Above the circuit board in each joint of a robot arm, a harness 3.5 mm thick enters a turning sleeve and twists by up to one turn each way; this part must hold a soft wire grip, 7.4 mm across and 3 mm long below its flange, exactly over the sleeve's mouth. It stands on three hexagonal posts, 4 mm across flats with M2 threads, on a 39 mm circle, their tops 8 mm above the board, while the sleeve and a 14 mm nut on it turn up to 5.5 mm above the board, and terminal blocks stand 45 degrees to either side of one post. It must stay within the board's 46 mm, and 3,600 are needed a year.

At 3,600 a year an injection mould pays, and plastic is kind to the wires. Glass-filled PBT keeps the thin arms stiff.

Three arms, 4 mm wide and 1.5 mm thick, run from the posts to a centre boss and leave the terminal blocks free between them. The boss is 11 mm across with a 7 mm bore, so the 7.4 mm grip is held by its own squeeze. It hangs 3 mm deep from the top face, which gives the grip its full length and still leaves 1 mm above the turning nut.

Each foot is 6.8 mm across and has a 4.8 mm socket that slips over the post's top by 1.5 mm. The hexagon's corners measure 4.6 mm, so the socket locates the guide before any screw is in. Holes of 2.4 mm take M2 screws. The feet end 22.9 mm from the axis, just inside the board's edge.

The model, in FreeCAD:

```python
"""Wire guide. Stands on the posts and holds a wire grip over the sleeve's mouth.
z = 0 is its top face, 9.5 mm above the board; z points away from the board."""

import math

import FreeCAD as App
import Part
from FreeCAD import Vector

CLEAR = {2: 2.4, 2.5: 2.9, 3: 3.4, 6: 6.6}
SLEEVE_BORE = 7
POST_M = 2
POST_R = 19.5
GUIDE_T, GUIDE_W, GUIDE_BOSS, GUIDE_FOOT, GUIDE_SOCKET = 1.5, 4, 11, 6.8, 4.8
GRIP_H = 3


def around(diameter, count, z):
    """Places on a bolt circle."""
    angles = [2 * math.pi * i / count for i in range(count)]
    return [Vector(diameter / 2 * math.cos(a), diameter / 2 * math.sin(a), z) for a in angles]


def bore(places, diameter, depth):
    """Holes that run down from each place."""
    return [Part.makeCylinder(diameter / 2, depth, p - Vector(0, 0, depth)) for p in places]


arm = Part.makeBox(POST_R, GUIDE_W, GUIDE_T, Vector(0, -GUIDE_W / 2, -GUIDE_T))
arms = [arm.rotated(Vector(0, 0, 0), Vector(0, 0, 1), angle) for angle in (0, 120, 240)]

boss = Part.makeCylinder(GUIDE_BOSS / 2, GRIP_H, Vector(0, 0, -GRIP_H))
feet = [
    Part.makeCylinder(GUIDE_FOOT / 2, GRIP_H, p)
    for p in around(2 * POST_R, 3, -GRIP_H)
]

holes = (
    bore([Vector(0, 0, 0)], SLEEVE_BORE, GRIP_H)
    + bore(around(2 * POST_R, 3, 0), CLEAR[POST_M], GRIP_H)
    + bore(around(2 * POST_R, 3, -GUIDE_T), GUIDE_SOCKET, GRIP_H)
)

guide = boss.multiFuse(arms + feet)
for hole in holes:
    guide = guide.cut(hole)

result = guide.removeSplitter()
Part.show(result)
```
